Strap up to 20 mm wide and 1.5 mm thick is wound onto this shaft by hand at 2 kN, and a quarter turn must take in at least 20 mm. Along its axis, from the middle of the tool's body and positive toward the strap, the strap lies at 17 to 37 mm, the aluminium body supports the shaft in a 20 mm bore at 9.3 to 14.5 mm and a 16 mm bore at -11.5 to -16 mm, and a ratchet wheel with a 17 mm square hole sits at -4.8 to 1.8 mm. The hand lever also turns on it between the supports, in a 20 mm bore at 2.4 to 8.5 mm and a 16 mm bore at -5.4 to -10.9 mm. On the strap side the body has a 30.6 mm recess round the shaft, at 14.5 to 16 mm. The shaft has to go in from the strap side, will be greased, and is needed 20,000 times a year.

A 30 mm head takes in 23.6 mm per quarter turn. Two crossed slots, 3 mm wide and open at the end, accept the strap at every quarter turn; it bends over a slot's edge and traps itself under the next wrap. The slots are 22 mm long for 20 mm strap, and a 17.5 mm bore lightens the head and leaves four prongs.

From the head the shaft steps down to 20 and then 16 mm, so it slides in from the strap side, and a retaining ring in a groove at the far end holds it. Part of the 20 mm journal is milled to the wheel's square. At the near bearing, 2 kN on an arm of about 15 mm bends it to only 40 MPa; the journal size is there for the pressure on the aluminium bore.

It is 42CrMo4, turned from bar, milled, sawn, hardened and then ground on the journals, so that they run smoothly in bare aluminium.

The model, in FreeCAD:

```python
"""Windlass."""

import FreeCAD as App
import Part
from FreeCAD import Vector
from math import radians, tan

PLAY = 0.06  # running fits, off the shaft; all are greased at assembly
RECESS_FLOOR = 14.5
MID = -1.5
HEAD_D, HEAD_BORE, HEAD_END, STRAP_SLOT, SLOT_END = 30, 17.5, 39, 3, 17
HOLLOW_END, SHOULDER = 21, RECESS_FLOOR + 0.2
SEAT_D, SEAT_FLATS, SEAT_END = 20, 17, -4.6  # the near journal, which ends in a square for the wheel
STUB_D, STUB_END = 16, -19
RING_AT = -16.2
GROOVE_D = 15.2
GROOVE_W = 1.1
RATCHET_W = 6.5
FLATS_END = MID + RATCHET_W / 2 + 0.7


def windlass_profile(stock=0):
    """Radius and level along the outside, from the head's end, with grinding stock on the journals."""
    head, (seat, stub) = HEAD_D / 2, [(d - PLAY) / 2 + stock for d in (SEAT_D, STUB_D)]
    lead, edge = 1 + stock, 0.5 + stock
    return [(head - 2, HEAD_END), (head, HEAD_END - 3), (head, SHOULDER + 0.5), (head - 0.5, SHOULDER), (seat, SHOULDER),
            (seat, SEAT_END + lead), (seat - lead, SEAT_END), (stub, SEAT_END), (stub, STUB_END + edge), (stub - edge, STUB_END)]


points = [(0, STUB_END), *windlass_profile()[::-1], (HEAD_BORE / 2, HEAD_END), (HEAD_BORE / 2, HOLLOW_END),
          (0, HOLLOW_END - HEAD_BORE / 2 * tan(radians(20))), (0, STUB_END)]
profile = Part.Face(Part.makePolygon([Vector(r, 0, z) for r, z in points]))
windlass = profile.revolve(Vector(0, 0, 0), Vector(0, 0, 1), 360)

groove_start = Vector(0, 0, RING_AT - GROOVE_W)
groove = Part.makeCylinder(GROOVE_D / 2 + 2, GROOVE_W, groove_start).cut(
    Part.makeCylinder(GROOVE_D / 2, GROOVE_W, groove_start)
)
windlass = windlass.cut(groove)

for length, width in ((2 * HEAD_D, STRAP_SLOT), (STRAP_SLOT, 2 * HEAD_D)):
    windlass = windlass.cut(Part.makeBox(length, width, HEAD_D, Vector(-length / 2, -width / 2, SLOT_END)))

square = SEAT_FLATS - PLAY
flats = Part.makeCylinder(SEAT_D, 10, Vector(0, 0, FLATS_END - 10)).cut(
    Part.makeBox(square, square, 10, Vector(-square / 2, -square / 2, FLATS_END - 10))
)
windlass = windlass.cut(flats)

result = windlass.removeSplitter()
Part.show(result)
```
